In a floor scrubber an electric linear actuator lies over a steel tray and is pinned only at its rear eye. Its rod passes through a hole further on, which stops it from sinking; fully retracted, the rod leaves that hole and is held up by its taut rope. This part keeps the tube from jumping up or sideways when the machine crosses joints in the floor.

Datum: the tray's top, under the actuator's axis.
- Tube: 33 mm diameter, axis 24 mm above the tray, free on both sides from 118 to 206 mm ahead of the eye's pin. Before that the motor lies beside it.
- Rod: 20 mm diameter, on the same axis, in a 25 mm hole that ends 304 mm ahead of the pin.
- Tray: 4 mm steel, with M4 threads 28 mm either side of the axis, 165 mm ahead of the pin.
- A tank's floor lies 54 mm above the tray.
- Load: actuator of 1.3 kg at 5 g, about 64 N.
- The tube must stay free to settle on its pin.
- Damp, with splashes.
- 500 a year.

A force of 64 N needs little metal, so a strip bent over the tube does it: 2 mm S235, 18 mm wide, laser cut and bent four times into a hat shape, then painted, since bare steel would rust in the damp. A machined or moulded block would cost more and hold no better.

The inside is 40.5 mm high, exactly the top of the tube at 24 + 16.5. So the tube cannot rise above its place. A saddle that is bent a few tenths low does not clamp it, but only tips it down on its pin: the rod has 2.5 mm of room below it in its hole, which is 2.5 × 165 / 304 = 1.4 mm at the saddle. At the sides the walls leave 2.2 mm each, which lets the tube settle on its pin without strain when the tray's threads are a little off.

Two feet reach out to ±35 mm. Each has a 4.5 mm hole at ±28, so the screws go straight down into the tray. With 2 mm inside bends, the screw heads still sit on flat metal.

The whole part stands 42.5 mm high and stays 11.5 mm under the tank.

The part in FreeCAD (millimetres):

```python
"""Actuator saddle."""

import math
import FreeCAD as App
import Part
from FreeCAD import Vector

SIDES = (-1, 1)
FRAME_TOP = 320
RAIL = (40, 60)
FRAME_UNDER = FRAME_TOP - RAIL[1]
PULLEY_AT = (-250, 257)
PULLEY_R = 33
CLEAR = {3: 3.4, 4: 4.5, 5: 5.5, 6: 6.6, 8: 9, 10: 11}  # clearance holes, ISO 273 medium


def course(corners, y):
    """A closed wire of lines and arcs through square corners (x, z, radius)."""
    points = [Vector(c[0], y, c[1]) for c in corners]
    marks = []
    for k, corner in enumerate(corners):
        p, radius = points[k], corner[2]
        if radius:
            a = (points[k - 1] - p).normalize()
            b = (points[(k + 1) % len(points)] - p).normalize()
            middle = p + (a + b) * (radius * (1 - math.sqrt(0.5)))
            marks.append((p + a * radius, middle, p + b * radius))
        else:
            marks.append((p,))
    edges = []
    for k, mark in enumerate(marks):
        edges.append(Part.LineSegment(marks[k - 1][-1], mark[0]).toShape())
        if len(mark) == 3:
            edges.append(Part.Arc(*mark).toShape())
    return Part.Wire(edges)


ROPE_Z = PULLEY_AT[1] + PULLEY_R
TRAY_TOP = FRAME_UNDER + 6
SADDLE_BOLTS = 28

top = ROPE_Z + 16.5 - TRAY_TOP
profile = course([
    (-35, 0, 0), (-18.7, 0, 4), (-18.7, top, 2), (18.7, top, 2), (18.7, 0, 4), (35, 0, 0),
    (35, 2, 0), (20.7, 2, 2), (20.7, top + 2, 4), (-20.7, top + 2, 4), (-20.7, 2, 2), (-35, 2, 0),
], -9)
saddle = Part.Face(profile).extrude(Vector(0, 18, 0))
for s in SIDES:
    saddle = saddle.cut(Part.makeCylinder(CLEAR[4] / 2, 6, Vector(s * SADDLE_BOLTS, 0, -1)))

result = saddle
Part.show(result)
```
